A pump stands on bolted feet at its wet end, and its motor reaches out behind them. This part props the motor's rear on the floor. Heights are from the floor.

- Motor frame: cooling fins run along the shaft underneath, 11.3 mm apart, with tips 2.2 mm thick at 35 mm. The middle fin passes through a 10 mm round boss that ends level with the tips and has an M4 hole, 8.5 mm deep, pointing down.
- Load: at worst the whole pump, 28.4 kg or 279 N, while it is being set down.
- It must not swivel under the motor, and nothing may project below the floor line.
- Place: plant rooms up to 40 °C, with a wet floor.
- Make 10,000 a year.

Little strength is needed here. The sole is a hollow square, 16 × 16 mm outside with a 13 × 12 mm opening, so even the whole pump gives only 279/100 mm² = 2.8 MPa. Polypropylene carries that, does not corrode on a wet floor, and moulds cheaply at 10,000 a year.

One screw holds the foot, driven up through the opening in the sole. Its head bears under a 3 mm floor at 32 mm height, well clear of the ground.

A single screw would let the foot swivel. The top therefore rises 4 mm past the fin tips, and a slot from 2.5 mm wide takes the middle fin. At 18.5 mm wide, the top fits between the two neighbouring fins.

The foot flares to 32 mm along the shaft, which gives it a long seat against rocking. Two pockets from above hollow out the flare, whose end walls would otherwise grow to about 9 mm and cool slowly.

CAD program (build123d, mm):

```python
"""Rear foot."""

from build123d import *

AXIS_H = 112
FIN_R = 77
PROP_H = 39
PROP_WEB = 32
CUT = Mode.SUBTRACT


def outline(*corners, on=Plane.XZ):
    with BuildSketch(on) as sketch:
        Polygon(*[c[:2] for c in corners], align=None)
        for c in corners:
            if len(c) == 3:
                fillet(sketch.vertices().sort_by_distance((*c[:2], 0))[0], c[2])
    return sketch.sketch


def pad(x, z, length, width, radius):
    with BuildSketch(Location((x, 0, z))) as sketch:
        RectangleRounded(length, width, radius)
    return sketch.sketch


seat = AXIS_H - FIN_R
with BuildPart() as foot:
    loft([pad(0, 0, 16, 16, 2), pad(0, PROP_H, 32, 18.5, 2)])
    extrude(pad(0, seat, 26.5, 13.5, 1), PROP_H - seat, taper=-1, mode=CUT)  # seat of the frame's boss
    for side in (-1, 1):  # pockets
        loft([pad(side * 8.3, 12, 1.2, 12, 0.5), pad(side * 10, seat, 6, 13, 1)], mode=CUT)
    loft([pad(0, 0, 13, 12, 1.5), pad(0, PROP_WEB, 10.5, 11.2, 1.5)], mode=CUT)  # for the screw
    Hole(2.25)
    extrude(outline((-1.25, seat), (1.25, seat), (1.45, PROP_H), (-1.45, PROP_H), on=Plane.YZ), 20, both=True, mode=CUT)  # takes the middle fin

result = foot.part
```
